- Function: the loose outer half of a rotatable CF63 flange. It turns to any angle, then clamps a welded insert against the mating flange.
- Datum: the ring's mating face; depths run back from it.
- Insert: 82.3 mm across at its widest and 81 mm at its back, which must sit 12 mm deep. The back edge has a 0.3 mm chamfer, and its flat runs from 71.3 to 80.4 mm diameter.
- Tube behind the insert: 70 mm outside. The ring slides along it when unbolted. A crossing tube begins 70 mm deep.
- Mate: 113.5 mm outside, eight M8 bolts in 8.4 mm holes on 92.2 mm.
- Gasket: 82.35 mm across, centred by this part. Helium must reach it from outside.
- Load: 100 kN from the bolts together. Baked at 450 °C, in air.
- 1,200 a year.

One recess, 82.5 mm across, does two jobs: it gives the insert 0.2 mm of play and the gasket 0.15 mm. Its floor is 12 mm deep, which sets the insert's position when the bolts pull. Recess and face are turned in one chucking to hold that depth.

The ring is 19 mm thick, so a 7 mm rib remains behind the insert. Its shear stress at the recess wall is 100,000 / (π x 82.5 x 7) = 55 MPa. The bolts also pull about 8 mm outside the middle of the bearing face and tend to dish the ring, so a bolting test must confirm the thickness. A 0.8 mm radius eases the rib's root and still clears the insert's chamfered edge.

The rib's 71.5 mm bore passes the tube with 0.75 mm all round. I use 304L hollow bar, which needs no coating in the bake. After turning, the eight holes are drilled, and two opposite vee grooves, 0.8 mm deep, are cut for the helium.

The part in CadQuery (millimetres):

```python
"""Bolt ring. The loose half: its recess centres insert and gasket, and its rib bears on the insert's back."""

import cadquery as cq

FLANGE_D = 113.5
BOLTS = 8
BOLT_CIRCLE = 92.2
BOLT_HOLE = 8.4
RECESS_D = 82.5  # the wall that traps the copper gasket
RIM_CHAMFER = 1
EDGE_BREAK = 0.3
RIM_GROOVE_W = 0.7
RIM_GROOVE_DEPTH = 0.3
LEAK_DEPTH = 0.8  # two 90 degree vees lead helium to the gasket
LEAK_END_R = RECESS_D / 2 - 0.3  # they end just inside the recess wall, so that they open into the recess
RING_T = 19  # leaves a rib behind the insert that carries the bolts' 100 kN
SHOULDER = 12  # mating face to the insert's back
RIB_ROOT = 0.8
RIB_BORE = 71.5
RIB_CHAMFER = 0.7
FIRST_BOLT = 180 / BOLTS  # from a leak groove


def bolt_disc(thickness):
    """The ring before it is bored: rim, bolt holes and leak grooves."""
    disc = (
        cq.Workplane("XY")
        .circle(FLANGE_D / 2)
        .extrude(-thickness)
        .edges("%CIRCLE")
        .chamfer(RIM_CHAMFER)
        .faces(">Z")
        .workplane(origin=(0, 0, 0))
        .polarArray(BOLT_CIRCLE / 2, FIRST_BOLT, 360, BOLTS)
        .hole(BOLT_HOLE)
        .edges("%CIRCLE")
        .edges(cq.selectors.RadiusNthSelector(0))
        .chamfer(EDGE_BREAK)
    )
    rim_groove = (
        cq.Workplane("XZ")
        .moveTo(FLANGE_D / 2, -thickness / 2)
        .rect(2 * RIM_GROOVE_DEPTH, RIM_GROOVE_W)
        .revolve(360, (0, 0, 0), (0, 1, 0))
    )
    disc = disc.cut(rim_groove)
    for side in (1, -1):
        leak_groove = (
            cq.Workplane("YZ", origin=(side * LEAK_END_R, 0, 0))
            .polygon(4, 2 * LEAK_DEPTH)
            .extrude(side * (FLANGE_D / 2 - LEAK_END_R))
        )
        disc = disc.cut(leak_groove)
    return disc


ring = (
    bolt_disc(RING_T)
    .faces(">Z")
    .workplane(origin=(0, 0, 0))
    .cboreHole(RIB_BORE, RECESS_D, SHOULDER)
)
# on the back face the bore is the circle between bolt holes and rim
ring = (
    ring.faces("<Z")
    .edges("%CIRCLE")
    .edges(cq.selectors.RadiusNthSelector(1))
    .chamfer(RIB_CHAMFER)
)
ring = (
    ring.edges("%CIRCLE")
    .edges(
        cq.selectors.BoxSelector(
            (-FLANGE_D, -FLANGE_D, -SHOULDER - RIB_ROOT),
            (FLANGE_D, FLANGE_D, RIB_ROOT - SHOULDER),
        )
    )
    .edges(cq.selectors.RadiusNthSelector(-1))
    .fillet(RIB_ROOT)
)

result = ring
```
